This part carries a fan and a floating socket in a plug-in cooling module; 20,000 a year. Measure across from the fan's axis, up from the part's underside, and back from the fan's outlet face.

- Fan: 40 mm square, 28 deep, axis 21.2 up, duct 37.2 in diameter. Its corner holes lie on a 32 square; three take 4 mm screws, one a 3 mm light guide.
- Handle: two M3 screws, 23.2 across, 7.1 and 34.1 up.
- Outer plate, against the front: locating hole 2.1 at 23.2 across, 20.6 up; slot 2.6 x 2.1 at -18.2, 32.2.
- Socket: two M3 shoulder screws, shoulders 4 in diameter, 18 each side, 6.3 up, seating 38 back. The socket is 9.6 high, floats 0.5 each way and passes up to 30 N fore and aft.
- Room: -21.8 to 26.5 across, 41.65 high.

Air is dry and reaches 70 °C.

One folded sheet can hold both the fan and the socket: a front wall, a floor and two upright tabs. I use 1 mm DC01 steel from a progressive die, nickel-plated, since it folds and draws well.

Each tab takes 15 N at 5.8 mm above the floor's middle. Over its 6.7 mm width that gives 87 / 1.12 = 78 MPa, below the steel's yield. One millimetre holds only two turns of M3, so a drawn collar doubles the thread to 2 mm. Relief slots 1 mm wide free the tabs for bending. Between them the floor runs on as a tongue, 46.5 mm back, and guards the socket from below.

The front wall has a 37 x 35 mm air opening with 16 mm corners, which leaves metal round the fan's screws. Two half-sheared pegs, 2 mm across and 0.5 mm high, locate the outer plate without extra parts.

CAD program (FreeCAD, mm):

```python
"""Tray."""

import FreeCAD as App
import Part
from FreeCAD import Vector

T = 1
BEND_R = 0.5
CORNER_R = 0.5
RELIEF = 1
HEIGHT = 41.2
FLOOR_HALF, WALL_EDGE, WALL_FOOT, WALL_R = 21.2, 26.3, 2.5, 4.5
WALL_TOP_EDGE, WALL_KNEE, WALL_KNEE_R = 23.8, 36, 9
TAB_IN, TAB_TOP, TONGUE_END, TONGUE_R = 14.5, 11, 46.5, 2.5
TONGUE_HALF = TAB_IN - RELIEF
COLLAR_H = 1  # the bare tabs are too thin for M3
OPENING_W, OPENING_H, OPENING_R = 37, 35, 16  # air opening in the tray
PEG_D = 2
PEG_H = 0.5
PEG_Y = -18.2
PEG_Z = 32.2
HANDLE_Y = 23.2
HANDLE_SPAN = 27
M3 = 3
M3_CLEAR = 3.4
FAN_SCREW_CLEAR = 4.6
FLOAT = 0.5
FAN = 40
FAN_PITCH = 32
FAN_Z = HEIGHT - FAN / 2
SOCKET_X = 38
SOCKET_H = 9.6
SOCKET_Z = T + FLOAT + SOCKET_H / 2
EAR_PITCH = 36
fan_holes = [(y * FAN_PITCH / 2, FAN_Z + z * FAN_PITCH / 2) for z in (-1, 1) for y in (-1, 1)]
handle_holes = [(HANDLE_Y, HEIGHT / 2 + s * HANDLE_SPAN / 2) for s in (-1, 1)]
ear_holes = [(s * EAR_PITCH / 2, SOCKET_Z) for s in (-1, 1)]
pegs = [(HANDLE_Y, HEIGHT / 2), (PEG_Y, PEG_Z)]
wall_corners = [(WALL_EDGE, WALL_FOOT, WALL_R), (WALL_EDGE, WALL_KNEE, WALL_KNEE_R), (WALL_TOP_EDGE, HEIGHT, CORNER_R), (-FLOOR_HALF, HEIGHT, CORNER_R)]  # with their radii


def fillet_at(shape, radius, midpoints):
    """Fillet the edges that have these midpoints."""
    edges = [
        e for e in shape.Edges
        if any(e.CenterOfMass.distanceToPoint(Vector(*p)) < 1e-4 for p in midpoints)
    ]
    return shape.makeFillet(radius, edges)


def cylinders(points, diameter, x, length):
    """Cylinders from x towards -X, at (y, z) points."""
    return [
        Part.makeCylinder(diameter / 2, length, Vector(x, y, z), Vector(-1, 0, 0))
        for y, z in points
    ]


relief_x = SOCKET_X - T - BEND_R - RELIEF
bend_outer = BEND_R + T
profile = [
    (-T, WALL_FOOT),
    (-T, 0),
    (SOCKET_X, 0),
    (SOCKET_X, TAB_TOP),
    (SOCKET_X - T, TAB_TOP),
    (SOCKET_X - T, T),
    (0, T),
    (0, WALL_FOOT),
    (-T, WALL_FOOT),
]
outline = Part.makePolygon([Vector(x, -FLOOR_HALF, z) for x, z in profile])
tray = Part.Face(outline).extrude(Vector(0, 2 * FLOOR_HALF, 0))
tray = fillet_at(tray, bend_outer, [(-T, 0, 0), (SOCKET_X, 0, 0)])
tray = fillet_at(tray, BEND_R, [(0, 0, T), (SOCKET_X - T, 0, T)])

# Two tapped tabs, and between them a tongue that guards the socket
gap = Part.makeBox(TONGUE_END - relief_x, 2 * TAB_IN, TAB_TOP, Vector(relief_x, -TAB_IN, 0))
tray = fillet_at(
    tray.cut(gap),
    CORNER_R,
    [(SOCKET_X - T / 2, y, TAB_TOP) for y in (-FLOOR_HALF, -TAB_IN, TAB_IN, FLOOR_HALF)],
)
tongue = Part.makeBox(
    TONGUE_END - relief_x, 2 * TONGUE_HALF, T, Vector(relief_x, -TONGUE_HALF, 0)
)
tongue = fillet_at(tongue, TONGUE_R, [(TONGUE_END, s * TONGUE_HALF, T / 2) for s in (-1, 1)])
collars = cylinders(ear_holes, M3 + T, SOCKET_X - T, COLLAR_H)
threads = cylinders(ear_holes, M3, SOCKET_X, T + COLLAR_H)
tray = tray.fuse([tongue] + collars).cut(threads)

# Front wall: a fan 40 seat
corners = [Vector(0, y, z) for y, z, _ in wall_corners] + [Vector(0, -FLOOR_HALF, WALL_FOOT)]
wall = Part.Face(Part.makePolygon(corners + corners[:1])).extrude(Vector(-T, 0, 0))
for y, z, radius in wall_corners:
    wall = fillet_at(wall, radius, [(-T / 2, y, z)])
opening = Part.makeBox(
    T, OPENING_W, OPENING_H, Vector(-T, -OPENING_W / 2, FAN_Z - OPENING_H / 2)
)
opening = fillet_at(
    opening,
    OPENING_R,
    [(-T / 2, y * OPENING_W / 2, FAN_Z + z * OPENING_H / 2) for z in (-1, 1) for y in (-1, 1)],
)
fan_screws = cylinders(fan_holes, FAN_SCREW_CLEAR, 0, T)
handle_screws = cylinders(handle_holes, M3_CLEAR, 0, T)
wall = wall.cut([opening] + fan_screws + handle_screws)

studs = cylinders(pegs, PEG_D, -T, PEG_H)
dimples = cylinders(pegs, PEG_D, 0, PEG_H)

result = tray.fuse([wall] + studs).cut(dimples).removeSplitter()
Part.show(result)
```
